This is the body of a convection-cooled servomotor, 3,000 a year: it holds the stator, sheds about 250 W in halls from -15 to 40 °C, and must fit a 160 mm square. With z from its front end and y up, it takes a steel core 120 +0.07/-0.035 mm across from z 23 to 203, which must hold 25 N m at 115 °C, and end shields 256 mm apart on spigots of 117.5 mm (front) and 120.5 mm (rear), each 7 mm long. Four M6 tie bolts pass at radius 71 mm on the diagonals, a 3 mm dowel enters each end at radius 64 mm and 225°, and a terminal box stands 64 mm above the axis on four M4 screws at x ±25, z 204 ±31, with a 16 mm lead passage at x 9, z 234 and two 2 mm plate studs at x 0, z 14 and 108.

The section is constant apart from its bore and holes, so I saw it from a finned extrusion, then bore, mill and drill it. Thirty-two fins taper to 2.2 mm at their tips and stay within a 141 mm square. The diagonals become solid rails, whose 7 mm bolt holes are left as extruded.

The seat is bored to 119.8 mm and the core is shrunk in. Heat takes about 0.13 mm of the nominal 0.2 mm, and the rest still grips. At the tightest, 0.34 mm at -15 °C, the wall carries a mean of 69,000 × 0.34 / 120 = 195 MPa, hence 6061-T6, which yields at 240.

The front register is smaller than the seat and leaves a 1.15 mm shoulder that stops the core. The rear one is larger, so the core drops in from there. The top is milled flat at 64 mm. That leaves 4.1 mm over the core, and 1.1 mm at the rear stud hole and the two front box-screw holes. The two rear box-screw holes leave 0.8 mm over the wider bore behind the core, which is the thinnest spot.

The model, in CadQuery:

```python
"""Housing."""

from math import cos, radians, sin, tan
import cadquery as cq

FLANGE_W = 141
CORNERS = (45, 135, 225, 315)
HOUSING_Y, HOUSING_L, TUBE_D = 51, 256, 132
FIN_PITCH, FINS_A_SIDE, FIN_ROOT, FIN_TIP, FIN_REACH = 8.6, 10, 3.2, 2.2, 87
FIN_ANGLES = [(k - (FINS_A_SIDE - 1) / 2) * FIN_PITCH for k in range(FINS_A_SIDE)]
PAD_H = 64
RAIL_R, RAIL_EDGE_R = 77.5, 80.5
TIE_R = 71
TIE_WAY = 7  # ISO 273 coarse: the housing's holes are left as extruded
DOWEL_D = 3
DOWEL_L = 10
DOWEL_OUT = 4
DOWEL_R = 64
FRONT_REGISTER_D = 117.5
REAR_REGISTER_D = 120.5
LEAD_IN = 0.5
CORE_D = 120
CORE_Y = 74
SHEET_T = 0.5
SHEETS = 360
CORE_L = SHEETS * SHEET_T
SHRINK_FIT = 0.2  # the housing is put on at 180 C; running at 115 C it still grips by 0.07, which carries over 1,000 N m
BOX_Y = 255
BOX_SCREW_X, BOX_SCREW_Y, BOX_TAP = 25, 31, 6.5
LEAD_AT = (-9, 30)
PASSAGE_D = 16
PASSAGE_DEPTH = 13
PLATE_Y = 112
RIVET_Y = 47
RIVET_D = 2
RIVET_DEPTH = 3
PITCH = {3: 0.5, 4: 0.7, 5: 0.8, 6: 1, 8: 1.25}
TAP_DRILL = {3: 2.5, 4: 3.3, 5: 4.2, 6: 5, 8: 6.8}


def polar(r, angle):
    return r * cos(radians(angle)), r * sin(radians(angle))


def slope(angle):
    return tan(radians(angle))


def four(x, y):
    return [(x, y), (-x, y), (-x, -y), (x, -y)]


def revolved(points):
    """A half section of (radius, z), revolved about z."""
    return cq.Workplane("XZ").polyline(points).close().revolve(360, (0, 0, 0), (0, 1, 0))


def fin_reach(angle):
    """Radius of a fin's tip: the fins end on the flange's square, the corner fins on a circle."""
    off_side = (angle + 45) % 90 - 45
    return min(FIN_REACH, (FLANGE_W - FIN_TIP) / 2 / cos(radians(off_side)) + FIN_TIP / 2)


HOUSING_FINS = [side + a for side in (0, 180, 270) for a in FIN_ANGLES] + [90 + FIN_ANGLES[0], 90 + FIN_ANGLES[-1]]


def fin(angle):
    root, tip = CORE_D / 2, fin_reach(angle) - FIN_TIP / 2
    return (
        cq.Workplane("XY")
        .moveTo(root, -FIN_ROOT / 2)
        .lineTo(tip, -FIN_TIP / 2)
        .threePointArc((tip + FIN_TIP / 2, 0), (tip, FIN_TIP / 2))
        .lineTo(root, FIN_ROOT / 2)
        .close()
        .extrude(HOUSING_L)
        .rotate((0, 0, 0), (0, 0, 1), angle)
    )


def rail(corner):
    ear = 45 - FIN_ANGLES[-1]
    return (
        cq.Workplane("XY")
        .lineTo(*polar(RAIL_EDGE_R, corner - ear))
        .threePointArc(polar(RAIL_R, corner), polar(RAIL_EDGE_R, corner + ear))
        .close()
        .extrude(HOUSING_L)
    )


def extrusion():
    """The extruded section, without its bore."""
    half = PAD_H * slope(FIN_ANGLES[-2])
    pad = cq.Workplane("XY").polyline([(0, 0), (half, PAD_H), (-half, PAD_H)]).close().extrude(HOUSING_L)
    above = cq.Workplane("XY").center(0, PAD_H + TUBE_D / 2).rect(2 * half, TUBE_D).extrude(HOUSING_L)
    body = cq.Workplane("XY").circle(TUBE_D / 2).extrude(HOUSING_L).union(pad).cut(above)
    for angle in HOUSING_FINS:
        body = body.union(fin(angle))
    for corner in CORNERS:
        body = body.union(rail(corner))
    return body


def housing_bore():
    """(radius, z) of the bore: front register, shoulder, stator seat and rear register."""
    front, seat, rear, z = FRONT_REGISTER_D / 2, (CORE_D - SHRINK_FIT) / 2, REAR_REGISTER_D / 2, CORE_Y - HOUSING_Y
    return [(front + LEAD_IN, 0), (front, LEAD_IN), (front, z), (seat, z), (seat, z + CORE_L + 1), (rear, z + CORE_L + 2),
            (rear, HOUSING_L - LEAD_IN), (rear + LEAD_IN, HOUSING_L)]


# The flat top, with its origin under the terminal box
PAD = cq.Plane(origin=(0, PAD_H, BOX_Y - HOUSING_Y), xDir=(-1, 0, 0), normal=(0, 1, 0))
RIVETS = [(0, PLATE_Y + way * RIVET_Y - BOX_Y) for way in (-1, 1)]
DOWEL_AT = polar(DOWEL_R, CORNERS[2])


def dowel_hole(d, depth):
    """A blind hole that goes down from z = 0, with its lead-in."""
    return revolved([(0, 0), (d / 2 + 0.3, 0), (d / 2, -0.3), (d / 2, -depth), (0, -depth - d / 2 / slope(59))])


tie_holes = cq.Workplane("XY").polarArray(TIE_R, CORNERS[0], 360, 4).circle(TIE_WAY / 2).extrude(HOUSING_L)
dowel_seat = dowel_hole(DOWEL_D, DOWEL_L - DOWEL_OUT + 1)
housing = (
    extrusion()
    .cut(revolved([(0, 0), *housing_bore(), (0, HOUSING_L)]))
    .cut(tie_holes)
    .cut(dowel_seat.mirror("XY").translate((*DOWEL_AT, 0)))
    .cut(dowel_seat.translate((*DOWEL_AT, HOUSING_L)))
)

# Box screws: the thread, then 1.6 pitches of drilled hole and a flat floor
housing = (
    housing.copyWorkplane(cq.Workplane(PAD))
    .pushPoints(four(BOX_SCREW_X, BOX_SCREW_Y))
    .cboreHole(TAP_DRILL[4], 4, BOX_TAP, round(BOX_TAP + 1.6 * PITCH[4], 1))
    .pushPoints([LEAD_AT])
    .hole(PASSAGE_D, PASSAGE_DEPTH)
    .pushPoints(RIVETS)
    .hole(RIVET_D, RIVET_DEPTH)
)

result = housing
```
